A camera at a robot's elbow watches the tool ahead. It hangs beside the joint from a bracket, which is the part wanted here. Origin at the first of the joint's two screw holes, on its flat top; x forward, y left, z up, in mm.

- Joint: M4 threads at (0, 0) and (20, 0).
- Camera: hangs from a face at z = 20, by two M4 screws at (30, -106) and (52, -106). It is 60 across, its axis 50 below that face, and looks along x.
- A motor cover under the bracket reaches up to z = -11.
- Both pairs of screws are thumb screws with 16 mm heads, turned from above.
- The camera weighs 0.3 kg; jolts reach 5 g, or 15 N.
- Outdoors, near passing branches.
- 50 a year.

The bracket has to step 20 mm up and 106 mm sideways without letting the picture shake. Folded sheet would need two bends across a slanting strip and would spring. Milled from one block of 6061, the part keeps its two faces parallel.

Two steps cut from a 28 mm high block leave an 8 mm foot, an 8 mm camera pad and a 22 mm wide upright between them. In an upward jolt the foot carries 15 × 106 = 1,590 N mm at its screws. Over the 27 mm that the two holes leave of its width, that is about 6 MPa, so stiffness sets the thickness.

Seen from above, the arm slants from foot to pad along the shortest way, with rounded corners that do not catch branches. The upright stands 28 mm clear of the camera's side. The foot leaves the thumb screws' heads free on top, 4 mm apart.

The part in CadQuery (millimetres):

```python
"""Camera arm. It reaches over from the joint, here called the carrier, to the elbow's camera.

The brief's origin, the first joint hole, lies at (-52, 14, 146) here; the axes point the same ways.
"""

import cadquery as cq

CAMERA_SCREWS = (-28, -50)
CARRIER_TOP = 146
ELBOW_CAMERA = (28, -92)
CAMERA_ARM_RISE = 20
CLEAR = {3: 3.4, 4: 4.5, 5: 5.5, 6: 6.6, 8: 9}


def block(xs, ys, zs):
    size = (abs(xs[1] - xs[0]), abs(ys[1] - ys[0]), abs(zs[1] - zs[0]))
    return cq.Workplane("XY").box(*size).translate((sum(xs) / 2, sum(ys) / 2, sum(zs) / 2))


CAMERA_FEET = [(ELBOW_CAMERA[0] + s, ELBOW_CAMERA[1]) for s in CAMERA_SCREWS]
ARM_SCREWS = [(x, 14) for x in (-52, -32)]

x, y, top = ELBOW_CAMERA[0] + sum(CAMERA_SCREWS) / 2, ELBOW_CAMERA[1], CARRIER_TOP + CAMERA_ARM_RISE
height = CAMERA_ARM_RISE + 8

# corners (u, v) and their radii
corners = [
    (-60, 24, 4),
    (-60, -24, 20),
    (x - 20, y + 14, 10),
    (x - 20, y - 11, 4),
    (x + 20, y - 11, 4),
    (x + 20, y + 18, 10),
    (-24, -16, 20),
    (-24, 24, 4),
]

arm = (
    cq.Workplane("XY", origin=(0, 0, CARRIER_TOP))
    .polyline([(u, v) for u, v, _ in corners])
    .close()
    .extrude(height)
)
for u, v, radius in corners:
    arm = arm.edges(cq.selectors.NearestToPointSelector((u, v, CARRIER_TOP + height / 2))).fillet(radius)

arm = arm.cut(block((-80, 60), (-34, -120), (CARRIER_TOP, top)))
arm = arm.cut(block((-80, 60), (-12, 40), (CARRIER_TOP + 8, top + 8)))

holes = (
    cq.Workplane("XY", origin=(0, 0, CARRIER_TOP))
    .pushPoints(ARM_SCREWS + CAMERA_FEET)
    .circle(CLEAR[4] / 2)
    .extrude(height)
)
result = arm.cut(holes)
```
